A cover is needed for the camera that rides beside a robot's tool. It keeps splashes and fingers off the camera's back and leads. Measure depth from the back face of the camera's mounting plate, and Y from the tool axis.

- Mounting plate: outline 54 mm wide, Y 0 to 84, corners of 16 mm radius.
- Arm: a cylinder 77 mm across on the tool axis, which the cover must close against.
- Camera: 38 x 22 mm, centred at Y 64, 20 mm deep, with leads from its back.
- The leads enter the arm at depth 27 mm, through a 7 mm grommet.
- Two spacers, 33 mm long with M3 threads, stand on the plate at X ±15, Y 48.
- Radial screws in the arm at depth 42.5 mm must stay within reach of a key.
- Only knocks load it. 500 a year.

I mould it in PC-ABS as an open box with 2 mm walls. The material takes knocks, and the box draws toward its open end, with 1° of taper on the sides.

Its rim matches the plate's 54 by 84 mm outline. It is 35 mm deep: the back wall rests on the 33 mm spacers, covers the lead's entry at 27 mm, and stops 7.5 mm short of the arm's radial screws. Behind the camera 13 mm remain for its leads.

The side toward the arm is cut to a saddle. It clears the 77 mm cylinder by 0.2 mm at the rim and widens slightly toward the back, so that it too leaves the mould.

Two M3 screws through the back wall hold it to the spacers, so the cover comes off without disturbing the camera. The back edges are rounded to 8 mm for people's hands.

CAD program (build123d, mm):

```python
"""Camera pod. The back face of the mounting plate lies at Z 47, and depth runs down from there: the pod's back is at Z 12."""

import math
from functools import cache
from typing import NamedTuple
from build123d import *

SPEED = (120, 120, 180, 150, 150, 180)
RATIO = 120
EFFICIENCY = 0.72
SHEAR = 0.02  # N/mm2 that a potted frameless motor keeps up in its air gap
VOLTS = 48
HEADROOM = 0.75  # the share of the supply that a winding induces at top speed; the rest drives the peak current through it
SEAM = 0.5  # running gap between two links
BREAK = 0.3
DRAFT = 0.6
CLEARANCE = {2: 2.4, 2.5: 2.9, 3: 3.4, 4: 4.5, 5: 5.5, 6: 6.6, 8: 9, 10: 11}
BOARD = 1.6
BOARD_LIFT = 10
READ_GAP = 1.5  # board to encoder ring
POLE_PAIRS = 32  # on the master track of each encoder ring
RING_LIP = 0.5
OUTPUT_DISC = 3.5
PIN_BUSH = (7, 8)  # DIN 179 A 4 x 8
STAR_LIFT = 1.2
STAR_GAP = 0.5  # to the collar, and to the pin when it is pulled in
COLLAR = 6  # its height; it guides the brake pin and takes the power stage's heat
PAD = BOARD_LIFT - COLLAR
SLIP_RING = 0.5
CASE_FLOOR = 3
CUP_RELIEF = 1  # between the flexspline's end and the motor case
CLAMP_RING = 1.5
CLAMP_NIP = 0.15
WINDING_GAP = 0.5  # to the potting
LIP = 1.5  # bearing shoulders and pilots of the motor
WAVE_SPRING = 1
TUBE_WALL = 0.9
BRIDGE_LIFT = READ_GAP + OUTPUT_DISC + BREAK


class Ball(NamedTuple):
    """A thin ball bearing, sealed on both sides; its rings part at the split."""

    bore: float
    outside: float
    width: float
    split: float
    name: str


class Size:
    """One size of joint. Z runs from the housing's front face to the cap, and the branch points along X."""

    def __init__(self, name, **sizes):
        self.name = name
        self.__dict__.update(sizes)
        self.r = self.d / 2
        self.ledge = 1 + self.bearing_width
        self.cup_start = self.ledge - self.cup_recess
        self.gear_end = self.cup_start + self.cup_length
        self.spline_start = self.gear_end - self.spline_width
        self.ledge_end = self.spline_start + 3
        self.case_face = self.gear_end + CUP_RELIEF
        self.front_bearing = self.case_face - CLAMP_NIP
        self.wave_end = self.front_bearing - CLAMP_RING - SEAM
        self.stack_start = self.case_face + CASE_FLOOR + WINDING_GAP + self.winding
        self.stack_end = self.stack_start + self.stack
        self.case_end = self.stack_end + self.winding + WINDING_GAP + LIP
        self.plate_end = self.case_end + self.plate
        self.rear_bearing = self.plate_end - LIP - WAVE_SPRING - self.ball.width
        self.star_start = self.plate_end + STAR_LIFT
        self.collar_r = self.star[0] / 2 + STAR_GAP
        self.solenoid_r = self.collar_r + self.pin_guide + BREAK
        self.board_z = self.plate_end + BOARD_LIFT
        self.board_top = self.board_z + BOARD
        self.shaft_stop = self.board_z - READ_GAP - RING_LIP
        self.tube_start = -SEAM - self.band + LIP
        self.tube_end = self.board_top + BRIDGE_LIFT + self.ring_ball.width - BREAK
        self.tube_bore = self.cable_tube - 2 * TUBE_WALL
        self.reader_r = POLE_PAIRS * self.pole / math.pi - self.track_gap / 2
        self.plug_r = (self.board_d + self.encoder) / 4 + 0.5
        self.shaft_end_d = self.ball.bore - 1
        self.shaft_tail_d = self.shaft_end_d - 2 * SLIP_RING
        self.motor_torque = SHEAR * math.pi / 2 * self.stator_bore**2 * self.stack / 1000
        self.torque_per_amp = math.sqrt(3 / 2) * HEADROOM * VOLTS / math.radians(self.top_speed * RATIO)
        gain = RATIO * EFFICIENCY
        self.rated = math.floor(min(self.gear_limit, gain * self.motor_torque, gain * self.torque_per_amp * self.board_amps))
        self.amps = round(self.rated / gain / self.torque_per_amp, 1)


HEAVY = dict(rear="Large", ball=Ball(25, 37, 7, 28.8, "6805"), ring_ball=Ball(20, 27, 4, 22.4, "6704"), cable_tube=17, tube_seal_d=23, shaft_bore=18.5,
             star=(45, 36), star_arm=16, pin_guide=PIN_BUSH[1], bushed=True, collar_d=68, pad=(36, 7, PAD), pad_r=27.5, encoder=45, pole=2, track_gap=4, board_d=84, post_circle=76, post=3,
             motor_screw_angle=67.5, lead_notch=12, screws=8, dowel=(4, 10), seal_width=4, spring_strip=0.3, spring_waves=4)
MEDIUM = Size("Medium", d=103, wall=5, branch_z=73, top=136, rim=(8, 35, 52), trim=(24, 57), edge=5, cap_wall=2, cap_screw=2.5, cap_circle=94, lug=3.5,
              band=9, band_seat=100, spigot=92, radial=(3, 10, 16), bearing_d=92, bearing_width=16, bearing_split=62, bearing_circle=82, seal_d=72, tilt=156,
              output_screw=(6, 12), output_circle=48, web=4.5, cup_recess=4, cup_d=64, cup_length=34, cup_boss=(42, 3.5), cup_screw=(6, 12), cup_circle=30, cup_dowels=34,
              spline_d=85, spline_width=10, spline_circle=76, gear_screw=(4, 16), bearing_screw=(4, 20), motor_screw=(4, 55), ledge_bore=66, case_pilot=69,
              stator_d=68, stator_bore=44, stack=25, winding=6, rotor_bore=30, plate=4, gear=25, gear_limit=140, peak=157, slip=1.6, top_speed=SPEED[2],
              board_amps=14, phase_wire="AWG16", bundle=3.8, grams=dict(stator=355, rotor=112, wave=140, cup=80, spline=200, inner=240, outer=400), **HEAVY)
SMALL = Size("Small", d=77, wall=4, branch_z=53, top=107, rim=(12, 30, 43), trim=(20, 47), edge=5, cap_wall=2, cap_screw=2.5, cap_circle=68.4, lug=3,
             band=8, band_seat=74, spigot=67, radial=(2.5, 8, 12), bearing_d=68, bearing_width=12, bearing_split=42, bearing_circle=59, seal_d=50, tilt=64,
             output_screw=(4, 10), output_circle=32, web=3, cup_recess=2.5, cup_d=43.6, cup_length=26.5, cup_boss=(28, 3), cup_screw=(5, 10), cup_circle=19, cup_dowels=21.5,
             spline_d=60, spline_width=6.5, spline_circle=54, gear_screw=(3, 12), bearing_screw=(3, 16), motor_screw=(3, 40), ledge_bore=46, case_pilot=48,
             stator_d=48, stator_bore=30, stack=16, winding=4, rotor_bore=19, plate=3.5, gear=17, gear_limit=51, peak=54, slip=0.45, top_speed=max(SPEED[3:]),
             board_amps=5, phase_wire="AWG22", bundle=MEDIUM.bundle, grams=dict(stator=135, rotor=43, wave=55, cup=30, spline=65, inner=110, outer=180),
             rear="Small", ball=Ball(15, 24, 5, 17.9, "6802"), ring_ball=Ball(12, 18, 4, 14.4, "6701"), cable_tube=10, tube_seal_d=14, shaft_bore=11,
             star=(25, 19), star_arm=23, pin_guide=5, bushed=False, collar_d=47, pad=(24, 5, PAD), pad_r=18.5, encoder=30, pole=1.28, track_gap=3.6, board_d=60, post_circle=54, post=2.5,
             motor_screw_angle=60, lead_notch=8, screws=6, dowel=(3, 8), seal_width=3, spring_strip=0.2, spring_waves=3)
END_FRONT = 47
POD_WIDTH, POD_TOP, POD_BACK, POD_CORNER, POD_EDGE, POD_WALL = 54, 84, 12, 16, 8, 2
POD_SCREWS = [(-15, 48), (15, 48)]
UP = (Align.CENTER, Align.CENTER, Align.MIN)
TAPER = math.tan(math.radians(DRAFT))


def pod_shape(inset):
    with BuildPart() as shape:
        with BuildSketch(Plane.XY.offset(END_FRONT)):
            with Locations((0, POD_TOP / 2)):
                RectangleRounded(POD_WIDTH - 2 * inset, POD_TOP - 2 * inset, POD_CORNER - inset)
        extrude(amount=POD_BACK + inset - END_FRONT, taper=1)
        fillet(shape.edges().group_by(Axis.Z)[0], POD_EDGE - inset)
    return shape.part


def pod_saddle():
    return Solid.make_cone(SMALL.r + 0.2 + END_FRONT * TAPER, SMALL.r + 0.2, END_FRONT)


@cache
def make_camera_pod():
    with BuildPart() as pod:
        add(pod_shape(0))
        add(pod_shape(POD_WALL), mode=Mode.SUBTRACT)
        add(pod_saddle(), mode=Mode.SUBTRACT)
        with Locations(*POD_SCREWS):
            Cylinder(CLEARANCE[3] / 2, POD_BACK + POD_WALL, align=UP, mode=Mode.SUBTRACT)
    return pod.part


result = make_camera_pod()
```
